When a standing wheelchair raises its user, a small caster on each side of the legrest lands on the floor. The caster slides in a vertical steel housing, and this part joins that housing to the legrest.

- Housing: 36 mm outside diameter, 70 mm long. Its axis and lower end are the datum.
- Legrest side: a flat steel bracket 8 mm thick, with two M6 threads 30 mm ahead of the axis, 19.5 and 40.5 mm up.
- The housing's axis should lie within 30 mm of the bracket's face.
- Load: up to 800 N upward from the wheel, which trails 15 mm in any direction.
- Caster and housing must come off as a unit with a hand tool.
- Wet floors and street dirt; 500 a year.

A flat plate does this: the housing is welded to its outer face, and two M6 screws hold its inner face to the bracket. With the wheel trailing rearward, the load acts 45 mm from the screws, so they resist 800 × 45 = 36 N m. They are 21 mm apart and, with 400 N each of the load itself, take 1.8 kN each, 49 MPa in 6 mm plate. Trailing outward, the wheel twists the plate by 800 × 36 = 29 N m, about 60 MPa in shear. S235 is enough.

The plate is 52 × 43 mm. Its 43 mm height gives a long seam on each side of the housing. The screws sit far enough forward for their heads and washers to clear the housing. The 6.6 mm holes are 11 mm from the top and bottom edges, so the plate is symmetrical and fits either side of the chair. It is laser-cut, with 6 mm corner radii, tumbled, welded and powder-coated.

CAD program (CadQuery, mm):

```python
"""Support lug, drawn flat: x points to the rear and y up. Its origin is in line with the housing's axis, 8.5 mm above the housing's lower end."""

import cadquery as cq

PLATE = 6
CLEAR = {3: 3.4, 4: 4.5, 5: 5.5, 6: 6.6, 8: 8.5, 10: 10.5}
LUG_BOLTS = [(-824, 148), (-824, 127)]
LUG_BOTTOM, LUG_TOP = 116, 159
SUPPORT_Y = -794


def less(point, origin):
    return (point[0] - origin[0], point[1] - origin[1])


at = lambda p: less(p, (SUPPORT_Y, LUG_BOTTOM))

x0 = at(LUG_BOLTS[0])[0] - 10

result = (
    cq.Workplane("XY", origin=(x0, 0, 0))
    .box(12 - x0, LUG_TOP - LUG_BOTTOM, PLATE, centered=False)
    .edges("|Z")
    .fillet(6)
    .faces(">Z")
    .workplane(origin=(0, 0, 0))
    .pushPoints([at(p) for p in LUG_BOLTS])
    .hole(CLEAR[6])
)
```
